A threaded M4 spindle moves a ballast piston 63 mm along a model submarine. A turning nut drives it, so something must stop the spindle from turning with the nut. The same piece carries the magnet that tells the controller where the piston is. One a year.

From the spindle's axis, looking from the bow:
- a fixed tube, 5 mm outside, runs parallel to the spindle, 23 mm to port at the same height;
- magnet: 3 mm across, 2 mm thick, 9 mm to port, facing down with its south pole, the only one that the sensors answer to, its face 10 mm below the axis. The sensors' board lies 2.9 mm under that face;
- a motor's underside is 6 mm above the axis;
- beyond the tube, stay within 25.5 mm of the axis.

Two thin nuts on the spindle hold the piece, and its place along the spindle must be adjustable. The nut's torque is 32 mN·m, or 0.1 N·m with the motor stalled. It is dry there. Keep the piece non-magnetic.

The tube that is already there can serve as the rail. An arm from the spindle ends in an open slot 5.3 mm wide, which slides along the 5 mm tube with 0.3 mm of play.

PVC is non-magnetic and slides well enough at these loads, so the piece is milled from 5 mm sheet. At stall the tube takes 0.1/0.023 = 4.3 N. The slot's arms are 1.85 mm thick, and with that force 3 mm from their root they see 4.3 × 3/2.85 = 4.5 MPa.

The arm is 9 mm high, which leaves 1.5 mm under the motor, and it ends 25 mm out. A plain 4.2 mm hole lets the spindle through, so the two nuts can clamp the fork at any place along the thread.

A leg 6 mm wide goes down to 10 mm below the axis. A blind hole in its foot, 3.1 mm across and 2 mm deep, takes the magnet flush, for bonding.

The part in FreeCAD (millimetres):

```python
"""Guide fork.

The origin is on the spindle's axis, x to port and y up. The heights in TANK_Z, SIDE_RODS and FORK_FOOT_Z count from the hull's axis, 4 mm below it.
"""

import math

import FreeCAD as App
import Part
from FreeCAD import Vector

CLEARANCE_HOLE = {2: 2.2, 2.5: 2.9, 3: 3.4, 4: 4.2}
TANK_Z = 4
SIDE_RODS = ((-23, TANK_Z), (23, TANK_Z))
FORK_T, FORK_H, FORK_REACH, FORK_SLOT, FORK_LEG_W, FORK_FOOT_Z = 5, 9, 25, 5.3, 6, -6
MAGNET_Y = 9
MAGNET_H = 2
MAGNET_SEAT = 3.1


def rounded_outline(corners):
    """A polygon of (x, y, radius) corners."""
    points = [Vector(x, y, 0) for x, y, radius in corners]
    arcs = []
    for i, (x, y, radius) in enumerate(corners):
        corner = points[i]
        back = (points[i - 1] - corner).normalize()
        ahead = (points[(i + 1) % len(points)] - corner).normalize()
        inward = (back + ahead).normalize()
        angle = back.getAngle(ahead) / 2
        setback = radius / math.tan(angle)
        arcs.append((corner + back * setback,
                     corner + inward * (radius / math.sin(angle) - radius),
                     corner + ahead * setback))
    edges = []
    for i, arc in enumerate(arcs):
        edges.append(Part.Arc(*arc).toShape())
        edges.append(Part.LineSegment(arc[2], arcs[(i + 1) % len(arcs)][0]).toShape())
    return Part.Face(Part.Wire(edges))


half, foot, leg = FORK_H / 2, FORK_FOOT_Z - TANK_Z, (MAGNET_Y - FORK_LEG_W / 2, MAGNET_Y + FORK_LEG_W / 2)
fork = rounded_outline([(-half, half, 4), (-half, -half, 4), (leg[0], -half, 2), (leg[0], foot, 0.5), (leg[1], foot, 0.5),
                        (leg[1], -half, 2), (FORK_REACH, -half, 0.5), (FORK_REACH, half, 0.5)]).extrude(Vector(0, 0, FORK_T))
fork = fork.cut(Part.makeCylinder(CLEARANCE_HOLE[4] / 2, FORK_T + 2, Vector(0, 0, -1)))

# slides along the fixed tube, so that the spindle can't turn
slot_r = FORK_SLOT / 2
slot_x = SIDE_RODS[1][0] - 0.3  # centre of the slot's round end
slot_end = Part.Arc(Vector(slot_x, slot_r, -1), Vector(slot_x - slot_r, 0, -1), Vector(slot_x, -slot_r, -1)).toShape()
slot_sides = Part.makePolygon([Vector(slot_x, -slot_r, -1), Vector(FORK_REACH + 5, -slot_r, -1),
                               Vector(FORK_REACH + 5, slot_r, -1), Vector(slot_x, slot_r, -1)])
slot = Part.Face(Part.Wire([slot_end] + slot_sides.Edges)).extrude(Vector(0, 0, FORK_T + 2))
fork = fork.cut(slot)

fork = fork.cut(Part.makeCylinder(MAGNET_SEAT / 2, MAGNET_H, Vector(MAGNET_Y, foot, FORK_T / 2), Vector(0, 1, 0)))

result = fork
Part.show(result)
```
